Four times on each of 120 posts a year, something must brace a 63.5 mm square steel tube against its 9.5 mm foot plate. The plate is 250 x 190 mm, with the tube at its centre and M6 screws at ±102 and ±72 mm. A 12 kg torch cleaner stands on top, about 610 mm above the plate, where somebody may lean with 300 N. On one face of the tube a rubber-lined cable hole, 19 mm over its lip, is centred 180 mm above the plate and must stay clear.

Leaning gives 300 x 0.61 = 183 N m at the foot. The tube takes that easily; the thin foot plate around it is the soft place. The brace therefore has to carry the moment outward, toward the screws.

A triangular plate does this on each face. It reaches 52 mm along the foot, which stops 11 mm short of the plate's nearer edge, and 135 mm up the tube, 35 mm below the cable hole's lip. Blunt toes of 8 mm at both tips give the weld something to end on; a sharp tip would burn away.

It is 6.35 mm S235, laser-cut and flat, so the same piece serves all four faces.

Its inner corner is taken off by 8 mm at 45 degrees. The weld between tube and plate, a fillet of about 3 mm, runs just there and would hold a square corner off by as much.

CAD program (build123d, mm):

```python
"""Post gusset, drawn lying flat: from the inner corner, x runs out along the foot plate and y up the tube."""

from build123d import *

PLATE_6 = 6.35


def outline(points, radius=0):
    """A polygon with rounded corners; a third number is that corner's own radius."""
    clockwise = sum(a[0] * b[1] - a[1] * b[0] for a, b in zip(points, [*points[1:], points[0]])) < 0
    with BuildSketch() as shape:
        Polygon(*[point[:2] for point in (points[::-1] if clockwise else points)], align=None)
        for x, y, *own in points:
            if own[0] if own else radius:
                fillet(shape.vertices().sort_by_distance((x, y, 0))[0], own[0] if own else radius)
    return shape.sketch


def prism(sketch, low, high, edge=0):
    with BuildPart() as solid:
        with BuildSketch(Plane.XY.offset(low)):
            add(sketch)
        extrude(amount=high - low)
        if edge:
            fillet(solid.edges().group_by(Axis.Z)[-1], edge)
    return solid.part


def plate(sketch, thickness):
    return prism(sketch, 0, thickness)


reach = 52
height = 135
thickness = PLATE_6
toe = 8
snipe = 8  # off the inner corner, clear of the weld between tube and foot plate

result = plate(outline([(snipe, 0), (reach, 0), (reach, toe), (toe, height), (0, height), (0, snipe)]), thickness)
```
